Behind the brush of a panel-cleaning robot, a rubber blade pulls the water off the glass. This part holds the blade under the head's cross beam. Measure from the centreline of the beam's underside.
- Beam: 20 mm deep front to back, 1,194 mm long, with a slot for M5 nuts along the centreline. Screws go at 0, 290 and 540 mm to either side.
- Blade: 3 mm thick, its front face 10.5 mm ahead of the centreline. Eight M4 screws hold it, put in from behind, 14 mm below the beam and 168 mm apart, symmetrical about the middle.
- Below 22 mm under the beam the blade must be free to bend.
- The blade presses on the glass with about 20 N per metre, some 52 mm below the beam.
- The brush, 130 mm in diameter, turns about an axis 94 mm ahead and 29 mm up.
- Water and sun; 200 a year.

A long, lightly loaded holder with two flat faces is one sheet with one bend. The pressure on the blade gives about 1.2 N m over the whole length, and in 1.5 mm sheet that is only some 3 MPa at the bend. So 1.5 mm of 5052 aluminium does, laser-cut and folded.

The upper leg, 21 mm deep, lies flat under the beam and has five 5.5 mm holes along the slot. The other leg drops 22 mm just ahead of the beam, with its rear face on the blade's plane. It ends 8 mm below the screw row, so it backs the blade at the screws and lets it bend below. The brush stays more than 20 mm away.

The M4 screws come from behind and 1.5 mm is too thin to tap, so the eight holes are 5.4 mm for press-in nuts. The angle is 1,192 mm long, 1 mm short of the beam at each end.

CAD program (OpenSCAD, mm):

```openscad
// Wiper angle. The origin is the middle of the beam, 20 mm above its underside; x points aft and z up.

$fn = 96;
eps = 0.01;

CLEAR_M5 = 5.5;
CLINCH_M4 = 5.4;  // hole
THIN = 1.5;

HEAD_Y = 597;
BEAM_U = 10;
BEAM_W = 20;
WIPER_U = -10.5;
WIPER_DROP = -42;
WIPER_ROW = -34;
WIPER_Y = HEAD_Y - 1;
WIPER_SCREWS = [for (k = [0:7]) 168 * (k - 3.5)];
ANGLE_SCREWS = [-540, -290, 0, 290, 540];

BEND = THIN;  // inside radius

function arc(radius, start, end, centre, steps = $fn / 4) =
    [for (i = [0:steps])
        let (angle = start + (end - start) * i / steps)
        centre + radius * [cos(angle), sin(angle)]];

// The section of the bent sheet, with z drawn as y.
module section() {
    centre = [WIPER_U + BEND, -BEAM_W - THIN - BEND];
    polygon(concat(
        [[BEAM_U - 1, -BEAM_W]],
        arc(BEND + THIN, 90, 180, centre),
        [[WIPER_U - THIN, WIPER_DROP], [WIPER_U, WIPER_DROP]],
        arc(BEND, 180, 90, centre),
        [[BEAM_U - 1, -BEAM_W - THIN]]
    ));
}

module hole(d) {
    translate([0, 0, -eps])
        cylinder(d = d, h = THIN + 2 * eps);
}

difference() {
    rotate([90, 0, 0])
        linear_extrude(height = 2 * WIPER_Y, center = true)
            section();

    for (y = ANGLE_SCREWS)
        translate([0, y, -BEAM_W - THIN])
            hole(CLEAR_M5);

    for (y = WIPER_SCREWS)
        translate([WIPER_U - THIN, y, WIPER_ROW])
            rotate([90, 0, 90])
                hole(CLINCH_M4);
}
```
